This part swings two wing spars of a toy bird through 32°, 20 times a second. Seen from the front, with the wings open; origin on the pivot axis, z forward, angles from level:

- Pivot: steel pin, 1.5 mm. A second rocker, which swings the opposite way, ends at z −0.05 but for its rod's boss, and a fixed post starts at z 4.6. That boss is up to 3 mm thick, stands 8 mm from the axis and rises to z 2.85; it swings from −140.4° to −172.5° while the upper spar swings from 132° to 164°.
- Spars: 1.0 mm carbon rods in the plane z 1.3, at 132° and −19°, to be glued in. Their tips are 135 mm from the axis.
- Rod: joined by a pin 8 mm from the axis at −39.6°. The pin's shoulder must seat at z 2.85; its knurled tip is 1.0 mm thick.
- Loads: up to 7 N from the rod in flight. If a child holds one wing at mid stroke, 20 N for an instant before the current is cut.
- Low inertia, greased pivot, 200,000 a year.

Two arms, a hub and a lever in one piece call for a moulding; PA6 slides on steel, but needs glass fibre to bear held wings.

The hub is 4.5 mm long, all that the gap allows with 0.15 mm of play, and its bore has 0.08 mm. The arms are 2.45 mm thick, thinning to 2.3 mm, and webs flare them to the hub's width. Another web ties the rod's boss to the lower arm.

The spar sockets are 1.05 mm wide and 6 mm deep. They are drilled after moulding, which saves two slanting cores in the mould, and countersunk to guide the spars in.

The critical section is the arm at the socket's floor, about 2 mm³. In flight it sees 7 × 8/2 = 28 N mm, or 14 MPa. With one wing held, 160 N mm gives 80 MPa, close to the limit of dry nylon. In room air nylon takes up water and yields at about 45 MPa, so an arm of plain PA6 is loaded to 1.8 times its limit and bends for good, however soon the current is cut. The part is therefore moulded in PA6 with 30% glass fibre, which bears about 110 MPa when moist, 1.4 times the load. It is gated at the hub, so that the fibres run along the arms. The glass adds 0.04 g, close to the axis. It is hard on drills, so those for the sockets are carbide, and on the pivot's pin, which the grease protects. Even so, the part depends on the current being cut quickly.

The model, in CadQuery:

```python
"""Front rocker, moulded in PA6 with 30% glass fibre. Its z = 0 is the spars' plane, which is z 1.3 in the brief."""

import math
import cadquery as cq

UPPER_ANGLE, LOWER_ANGLE = 48, -19  # spars against the level, wings open
RIB_DRAFT = 0.6
PLAY = 0.1
MODULE = 0.3
CRANK_TEETH = 40
CRANK_X = MODULE * CRANK_TEETH / 2
CRANK_Y = -14
RUN_FIT = 0.08  # of all plain bearings
END_PLAY = 0.1  # of each rocker
PIN_PLAY = 0.3  # each pin's journal is so much longer than what it holds, which may scatter, and swell if it is nylon
PRESS_FIT = -0.01
MOUTH = 0.1
ROD_Z = 3
ROD_T = 1.2
PIN_BOSS_D = 2.5
HUB_L, POST_L, NOSE_D = {1: 4.5, -1: 7}, {1: 1.4, -1: 3}, 3.2  # of the front and the rear rocker, and of the posts that they run between
POST_Z = {side: side * (length + END_PLAY) for side, length in HUB_L.items()}
ROD_PIN = (1.4, ROD_T + PIN_PLAY, 1, 3)
WING_PIN = (1.5, POST_Z[1] + POST_L[1] - POST_Z[-1] + PIN_PLAY, 1.2, 2.8)
LEVER = 8
THROW, ROD_L = 2.1, 11  # for 32 degrees of swing
ROCKER_T, ROCKER_HUB_D, ROCKER_WEB, ROCKER_BOSS_D = 2.5, 4.4, 1.8, 3
ROCKER_BOSS_Z = {1: -1.1, -1: -2.1}  # back of the rod's boss; the rear rocker's lever is as deep, as its long boss twists it
ARM_L, ARM_ROOT_D, ARM_TIP_D, GUSSET_L, GUSSET_TIP = 12.5, 2.45, 2.3, 12, 1.3  # the arms flare to the hub's width
SPAR_HOLE, SOCKET_DEPTH, DRILL_POINT, SPAR_SINK = 1.05, 6, 0.3, 1.4  # drilled, which saves slanting side cores
ROCKER_Z = (ROCKER_T + END_PLAY) / 2


def polar(radius, degrees):
    return radius * math.cos(math.radians(degrees)), radius * math.sin(math.radians(degrees))


CRANK_R = math.hypot(CRANK_X, CRANK_Y)
LEVER_ANGLE = math.degrees(
    math.atan2(CRANK_Y, CRANK_X)
    + math.acos((LEVER**2 + CRANK_R**2 - (ROD_L - THROW) ** 2) / (2 * LEVER * CRANK_R)))
LEVER_AT = polar(LEVER, LEVER_ANGLE)


def turned(points):
    """A solid of revolution about z, from (radius, z) points."""
    return cq.Workplane("XZ").polyline(points).close().revolve(360, (0, 0, 0), (0, 1, 0))


def bore(diameter, depth):
    """A hole down from z = 0, with a chamfered mouth."""
    r = diameter / 2
    return turned([(0, -depth), (r, -depth), (r, -MOUTH), (r + MOUTH, 0), (0, 0)])


def along_arm(points, angle):
    """A solid of revolution about an arm's axis, from (distance, radius) points."""
    return (
        cq.Workplane("XY")
        .polyline(points)
        .close()
        .revolve(360, (0, 0, 0), (1, 0, 0))
        .rotate((0, 0, 0), (0, 0, 1), angle)
    )


side = 1
spar_angles = (180 - UPPER_ANGLE, LOWER_ANGLE)  # upper and lower arm, seen from the front
sleeve = HUB_L[side] - ROCKER_T / 2
boss_top, boss_back = ROD_Z - PIN_PLAY / 2 - ROCKER_Z, ROCKER_BOSS_Z[side]

# Two flared arms on a hub, whose sleeve points away from the other rocker
part = cq.Workplane("XY").circle(ROCKER_HUB_D / 2).extrude(ROCKER_T / 2, both=True)
part = part.union(cq.Workplane("XY").circle(NOSE_D / 2).extrude(sleeve, taper=RIB_DRAFT))
root, tip = ROCKER_HUB_D / 2 - PLAY, GUSSET_TIP / 2
for angle in spar_angles:
    arm = along_arm([(0, 0), (ARM_L, 0), (ARM_L, ARM_TIP_D / 2), (0, ARM_ROOT_D / 2)], angle)
    gusset = (
        cq.Workplane("XY")
        .polyline([(0, -root), (GUSSET_L, -tip), (GUSSET_L, tip), (0, root)])
        .close()
        .extrude(ROCKER_WEB / 2, both=True)
        .rotate((0, 0, 0), (0, 0, 1), angle)
    )
    part = part.union(arm).union(gusset)

# Lever under the lower arm, with a boss for the rod
web = (
    cq.Workplane("XY")
    .polyline([(0, 0), LEVER_AT, polar(LEVER + 1, spar_angles[1])])
    .close()
    .extrude(ROCKER_WEB / 2, both=True)
)
boss = turned([
    (0, boss_back),
    (ROCKER_BOSS_D / 2, boss_back),
    (ROCKER_BOSS_D / 2, 0),
    (PIN_BOSS_D / 2, boss_top),
    (0, boss_top),
]).translate((*LEVER_AT, 0))
part = part.union(web).union(boss)

# Pin holes
part = part.cut(bore(ROD_PIN[2] + PRESS_FIT, boss_top - boss_back).translate((*LEVER_AT, boss_top)))
part = part.cut(bore(WING_PIN[0] + RUN_FIT, HUB_L[side]).translate((0, 0, sleeve)))

# Spar sockets, with a drill point and a countersunk mouth
r, sink = SPAR_HOLE / 2, SPAR_SINK / 2
for angle in spar_angles:
    socket = along_arm([
        (ARM_L - SOCKET_DEPTH - DRILL_POINT, 0),
        (ARM_L, 0),
        (ARM_L, sink),
        (ARM_L - sink + r, r),
        (ARM_L - SOCKET_DEPTH, r),
    ], angle)
    part = part.cut(socket)

result = part
```
